Keep fingers out of a ducted propeller on an underwater scooter, and let the owner clear weed from it by hand, without a tool.

Measured on the duct axis, z aft from the inlet plane: the inlet ring that holds the guard has a bore of 94.8 mm in front and 94.5 at z 14.5, and a front face at z 1.2, from radius 47.7 outward. Four lugs stand in from its bore to radius 45.9, 5.5 wide, z 11.5 to 14.5. Seen from ahead, the top two are centred 14.5 mm to the right and 22 mm to the left of the upright middle line; the bottom two lie half a turn on. The bore has a notch 2.4 mm wide at top and bottom, from z 14.7 aft. The liner's front is at z 19. The propeller's hub, 47 mm across, starts at z 16.5.

A 12 mm test finger must not pass. Expect a knock of 100 N on the middle, sand and sea water. Two per scooter: 60,000 a year.

The lugs suggest a bayonet. Four L-shaped slots in the skirt pass over them, and a 10° turn by the spokes seats it. Two tongues, 7 mm wide and cut free by slits, carry ridges that click 0.4 mm into the ring's notches, so it takes a firm turn to undo the guard.

Six spokes and two rings leave gaps of 6.8 mm at most, seen along the axis, well under the finger. The spokes are 2 mm wide but 4.4 mm deep, thin to the flow and stiff against a knock. If the rim holds their ends, 100 N / 6 × 21.6 / 2 gives 180 N mm on a section modulus of 4.5 mm³, or 40 MPa. PC yields near 60 and is tough, so it is moulded in PC.

Spokes and rings lie on a shallow cone, dished inward, and taper both ways from it, so the mould parts there. A thin dome closes the middle and ends 2.1 mm ahead of the propeller's hub.

The part in build123d (millimetres):

```python
"""Inlet guard."""

import math
from bisect import bisect
from build123d import *

DUCT_R = 54
LEAN = math.tan(math.radians(0.75))  # draft of the slits beside the tongues
RING_END = 14.5
RIM_R, RIM_THICK = 48, 1.2
SKIRT_R, LUGS_X, LUG_WIDE, LUG_Z, LUG_TIP = 47.3, (-14.5, 22), 5.5, (11.5, RING_END), 45.9  # four lugs of the inlet ring hold the guard as a bayonet
GUARD_TURN, TONGUE_HALF, SLIT, SLIT_Z = 10, 3.5, 1.2, 6.5  # turned so far by its spokes, against 1.2 N m of two tongues, it draws out
CLICK = 0.4
CLICK_Z = (14.9, 17.5)
SPOKES, SPOKE_WIDE, SPOKE_DEEP, WIRE, WIRE_DEEP = 6, 2, 4.4, 1.8, 4
GUARD_CONE, GUARD_RINGS, DOME_R = [(22.5, 11.8), (46.3, 4.8)], (31.5, 38.5), 18.5
LINER_START = 19


def row_at(rows, s):
    k = min(max(bisect(rows, s, key=lambda r: r[0]), 1), len(rows) - 1)
    a, b = rows[k - 1], rows[k]
    return [u + (v - u) * (s - a[0]) / (b[0] - a[0]) for u, v in zip(a, b)]


def outline(corners, inset=0.0):
    """A closed line through corners of x, y and radius, which run anticlockwise, moved inward by inset."""
    points, arcs = [Vector(c[0], c[1]) for c in corners], []
    for k, here in enumerate(points):
        come, go = (here - points[k - 1]).normalized(), (points[(k + 1) % len(points)] - here).normalized()
        turn = math.atan2(come.cross(go).Z, come.dot(go))
        inward = Vector(0, 0, 1).cross(come + go).normalized()
        here += inward * inset / math.cos(turn / 2)
        r = math.copysign(max(corners[k][2] - math.copysign(1, turn) * inset, 0.3), turn) if corners[k][2] else 0
        leg = r * math.tan(turn / 2)
        arcs.append((here - come * leg, here + inward * r * (1 / math.cos(turn / 2) - 1), here + go * leg))
    edges = []
    for k, corner in enumerate(corners):
        if corner[2]:
            edges.append(Edge.make_three_point_arc(*arcs[k]))
        edges.append(Edge.make_line(arcs[k][2], arcs[(k + 1) % len(arcs)][0]))
    return Wire(edges)


def drafted(corners, start, end, inset=0.0, lean=LEAN, plane=Plane.XY):
    """A prism over an outline that narrows from start to end by its draft."""
    return Solid.make_loft([plane.offset(z) * outline(corners, inset + lean * abs(z - start)) for z in (start, end)], ruled=True)


def mirrored(half):
    """A whole outline from its right half."""
    return half + [(-x, y, r) for x, y, r in half[::-1] if x]


def oblong(x0, x1, y0, y1, r=0):
    return [(x0, y0, r), (x1, y0, r), (x1, y1, r), (x0, y1, r)]


def along_y(corners, start, end, inset=0.0, lean=0.0):
    """The same prism over an outline in x and z."""
    return drafted(corners, -start, -end, inset, lean, Plane.XZ)


def along_x(corners, start, end, inset=0.0, lean=0.0):
    """The same prism over an outline in y and z."""
    return drafted(corners, start, end, inset, lean, Plane.YZ)


def polar(r, angle):
    return r * math.cos(math.radians(angle)), r * math.sin(math.radians(angle))


def on_cone(cone, r):
    return row_at(cone, r)[1]


def grille(cone, rings):
    """Spokes and streamlined rings on a cone."""
    ((r0, z0), (r1, z1)), tip = cone, 0.3 * SPOKE_WIDE
    with BuildPart() as spoke:
        with BuildSketch(Plane.YZ.offset(r0)), Locations((0, z0)):
            Polygon(*((side * y, z) for side in (1, -1) for y, z in ((tip, -side * SPOKE_DEEP / 2), (SPOKE_WIDE / 2, 0), (tip, side * SPOKE_DEEP / 2))), align=None)
        extrude(amount=math.hypot(r1 - r0, z1 - z0), dir=Vector(r1 - r0, 0, z1 - z0).normalized())
    with BuildPart() as part:
        with PolarLocations(0, SPOKES):
            add(spoke.part)
        with BuildSketch(Plane.YZ), Locations(*((r, on_cone(cone, r)) for r in rings)):
            Ellipse(WIRE / 2, WIRE_DEEP / 2)
        revolve(axis=Axis.Z)
    return part.part


def dome_arc(r, foot, tip):
    """The meridian of a spherical cap, from its rim to the axis."""
    high = tip - foot
    return RadiusArc((r, foot), (0, tip), -(r * r + high * high) / (2 * high))


def opposite(*solids):
    """What stands on one side of a duct, and its twins half a turn on."""
    return [*solids, *(s.rotate(Axis.Z, 180) for s in solids)]


def bayonet_slots():
    """The guard's two L-shaped slots on its +y side: a way in from the rear edge, and the seat of the lug, whose end is the stop."""
    (low, high), end, slots = LUG_Z, LINER_START + 1, []
    for x in LUGS_X:
        bearing = [math.degrees(math.acos((x + way * LUG_WIDE / 2) / r)) + GUARD_TURN for way in (-1, 1) for r in (LUG_TIP, SKIRT_R)]
        turned_x = [polar(r, a)[0] for r, a in zip((LUG_TIP, SKIRT_R) * 2, bearing)]
        start, mouth, stop = min(turned_x) - 0.3, max(turned_x) + 0.3, x + LUG_WIDE / 2 + 0.1
        slots.append(along_y([(start, low - 0.3, 0), (stop, low - 0.3, 0), (stop, high + 0.1, 0), (mouth + 1.5, high + 0.1, 0), (mouth, high + 0.6, 0), (mouth, end, 0), (start, end, 0)], 36, 49))
    return slots


(hub_r, hub_z), end, crest_r = GUARD_CONE[0], LINER_START - 0.2, SKIRT_R - 0.05 + CLICK
with BuildPart() as ridge:
    add(drafted(mirrored([(2.1, SKIRT_R - 0.9, 0), (0.4, crest_r, 0)]), CLICK_Z[0], end - 0.2, 0, 0))
    add(along_x([(SKIRT_R - 1, 0, 0), (crest_r + 0.5, 0, 0), (crest_r + 0.5, CLICK_Z[1] - 2.2, 0), (SKIRT_R - 1, end + 0.4, 0)], -TONGUE_HALF, TONGUE_HALF), mode=Mode.INTERSECT)  # its lead-in
slits = [drafted(oblong(*sorted((way * TONGUE_HALF, way * (TONGUE_HALF + SLIT))), 43, DUCT_R), SLIT_Z, end + 1, 0, -LEAN) for way in (-1, 1)]
with BuildPart() as guard:
    with BuildSketch(Plane.YZ):
        Polygon((SKIRT_R - 1.1, 0), (RIM_R - 0.4, 0), (RIM_R, 0.5), (RIM_R, RIM_THICK), (SKIRT_R, RIM_THICK), (SKIRT_R - 0.2, RING_END - 1),
                (SKIRT_R - 0.5, end), (SKIRT_R - 1.65, end), (SKIRT_R - 1.9, GUARD_CONE[1][1] + 0.3), align=None)
        with BuildLine():
            add([dome_arc(DOME_R, hub_z, -0.5), dome_arc(DOME_R - 2, hub_z, 1.5)])
            Line((0, -0.5), (0, 1.5))
            Polyline((DOME_R, hub_z), (hub_r - 1.3, hub_z), (hub_r - 1, hub_z - 2.2), (hub_r - 0.5, hub_z - 2.7), (hub_r + 0.6, hub_z - 2.7), (hub_r + 1.1, hub_z - 2.2),
                     (hub_r + 1.3, hub_z - 0.4), (hub_r + 1.1, hub_z + 2.6), (DOME_R - 1.9, hub_z + 2.6), (DOME_R - 2, hub_z))
        make_face()
    revolve(axis=Axis.Z)
    add(opposite(ridge.solid()))
    add(opposite(*slits, *bayonet_slots()), mode=Mode.SUBTRACT)
    add(grille(GUARD_CONE, GUARD_RINGS))

result = guard.part
```
